Two long beams carry the platen of each laminating chamber. Design one of them. Lengths are from the chamber's middle, widths from its centreline, heights from the floor.

- Outside are three columns, 140 wide, with faces at 1,635 across, at 0 and ±3,112.5 along.
- Inside, four cross beams 260 high, with tops at 905, meet it at ±1,160 and ±3,625. Platen (133 kN) and closed lid (89 kN) put 28 kN on each joint.
- Two lift cylinders, 78 across with an M30 x 2 foot, stand on it at height 905, at ±3,112.5 along and 1,585 across. Each presses down with 31 kN.
- A valve block needs two M10 threads on top, at 1,650 and 1,950.
- Roller cheeks, 20 thick, lap its inner face from 4,645 outward. They must clear chains that reach 1,508 across.
- A gearmotor begins at 4,909 along.
- It is moved by crane. Yearly number: 720.

Between two columns this beam carries a cross beam's 28 kN, which bends it with at most 28 x 1.16 x 1.95 / 3.11 = 20.4 kN m. Hollow section 300 x 100 x 10 has a section modulus of about 487,000 mm³, so it bears 42 N/mm², well within S235.

- **Closed section:** the cylinders push 50 away from the columns' faces, and 31 kN x 0.05 m = 1.6 kN m twists the beam. A box resists that far better than an open section.
- **Width 100:** its inner face lies at 1,535, which leaves 27 to the chains for cheeks of 20.
- **Length 9,800:** each end gives its cheek a lap of 255, and the end at the gearmotor stops 9 short of it.
- **Threads:** M30 x 2 and M10 are tapped through the top wall. Ten of thread is enough for the cylinders, whose shoulders press on the wall.
- **Sling holes:** 40 wide, at ±2,490. They lie 75 above mid-height, so the 564 kg hang upright.

Stock section is sawn, drilled in a jig, and painted after welding.

The part in CadQuery (millimetres):

```python
"""Bed beam.

The origin is the beam's middle, 1,585 across and 755 above the floor; y runs along the beam, z up.
"""

import cadquery as cq

SIDES = (1, -1)
BAY = 1245  # pitch that places the cylinders and the sling holes
LIFT_Y = 2.5 * BAY  # outer columns and lift cylinders
SLING_D = 40
BED_BEAM_W = 100
BED_BEAM_H = 300
BED_BEAM_L = 9800
BED_SLING_Y = 2 * BAY
CYLINDER_THREAD = 30
DIVIDER_Y, DIVIDER_BOLTS, FOOT_BOLT_D = 1800, 300, 10


def span(size, middle=0):
    return middle - size / 2, middle + size / 2


def box_tube(width, height, wall, length):
    bore = (
        cq.Workplane("XY")
        .box(width - 2 * wall, length, height - 2 * wall)
        .edges("|Y")
        .fillet(wall)
    )
    return cq.Workplane("XY").box(width, length, height).edges("|Y").fillet(2 * wall).cut(bore)


def top_drill(d, ys):
    """Drills from the middle of the beam up through its top wall."""
    return (
        cq.Workplane("XY")
        .pushPoints([(0, y) for y in ys])
        .circle(d / 2)
        .extrude(BED_BEAM_H / 2)
    )


sling_holes = (
    cq.Workplane("YZ")
    .pushPoints([(end * BED_SLING_Y, BED_BEAM_H / 4) for end in SIDES])
    .circle(SLING_D / 2)
    .extrude(BED_BEAM_W / 2, both=True)
)

result = (
    box_tube(BED_BEAM_W, BED_BEAM_H, 10, BED_BEAM_L)
    .cut(top_drill(CYLINDER_THREAD, [end * LIFT_Y for end in SIDES]))  # M30 x 2 for a cylinder
    .cut(sling_holes)
    .cut(top_drill(FOOT_BOLT_D, span(DIVIDER_BOLTS, DIVIDER_Y)))
)
```
